Please hold one end of an insulating terminal board in front of a transformer's steel core clamp.

The clamp's front face is the datum plane, and the board's rear face is parallel to it, 68 mm in front. Both have two holes for M6 bolts, 20 mm apart vertically, and the two pairs are in line. The board is already in place when the bolts in the clamp go in from the front, over its top edge. The board's own bolts go in from its front, with their nuts behind it.

Allow 200 N downward at the board for cables and a fitter's hand. The part is dipped and baked with the coils, and then lives in warm, dry air. The same part must serve the left and right ends, so 800 are needed a year.

Two parallel faces 68 mm apart, each with a pair of bolts, suggest a channel: one foot on the clamp, one behind the board, and a web between them. It is 3 mm S235, laser cut, folded twice and zinc plated.

The web stands upright, so the downward load bends it edgewise. With a height of 38 mm, its bending stress at the clamp is 200 × 68 / (3 × 38² / 6) = 19 MPa. The foot on the clamp is worked much harder, because the same moment twists it between web and bolts: 200 × 68 / (0.317 × 38 × 3²) = 125 MPa in shear, without counting on the clamp's face behind it. S235 yields in shear at 235 / √3 = 136 MPa, so the foot holds, but with little to spare.

Both feet point the same way and leave the channel open at one side, where bolts and a spanner go in. The holes are 18 mm from the middle of the web, which leaves 16.5 mm to its inner face, enough for an M6 head and washer. They are 6.6 mm in diameter.

The part is symmetrical about mid-height. Turned upside down, it fits the other end of the board, so one flat pattern serves both.

CAD program (CadQuery, mm):

```python
"""Board bracket."""

import cadquery as cq

CORNER_R = 3
STEEL_T = 4  # core clamp
STACK = 110
LINER_T = 1
CLAMP_Y = STACK / 2 + LINER_T  # inner face of a clamp
CLAMP_FACE = CLAMP_Y + STEEL_T
BOARD_T = 8
BOARD_Y = -136
BOLT_PAIR = 20
BRACKET_T = 3
BRACKET_H = 38
BRACKET_FOOT = 27
BRACKET_HOLE_AT = 18
BRACKET_REACH = -BOARD_Y - BOARD_T - CLAMP_FACE
CLEAR = {6: 6.6, 8: 9, 10: 11}


def make_board_bracket():
    """A channel; origin on the clamp's face, in the middle of the web."""
    x, y = BRACKET_T / 2, -BRACKET_REACH
    inside = (
        cq.Workplane("XY", origin=(-BRACKET_FOOT, y + BRACKET_T, 0))
        .box(BRACKET_FOOT - x, BRACKET_REACH - 2 * BRACKET_T, BRACKET_H, centered=(False, False, True))
        .edges("|Z and >X")
        .fillet(BRACKET_T)
    )
    holes = (
        cq.Workplane("XZ")
        .center(-BRACKET_HOLE_AT, 0)
        .rarray(1, BOLT_PAIR, 1, 2)
        .circle(CLEAR[6] / 2)
        .extrude(BRACKET_REACH)
    )
    return (
        cq.Workplane("XY", origin=(-BRACKET_FOOT, y, 0))
        .box(BRACKET_FOOT + x, BRACKET_REACH, BRACKET_H, centered=(False, False, True))
        .edges("|Z and >X")
        .fillet(2 * BRACKET_T)
        .cut(inside)
        .edges("|Y and <X")
        .fillet(CORNER_R)
        .cut(holes)
    )


result = make_board_bracket()
```
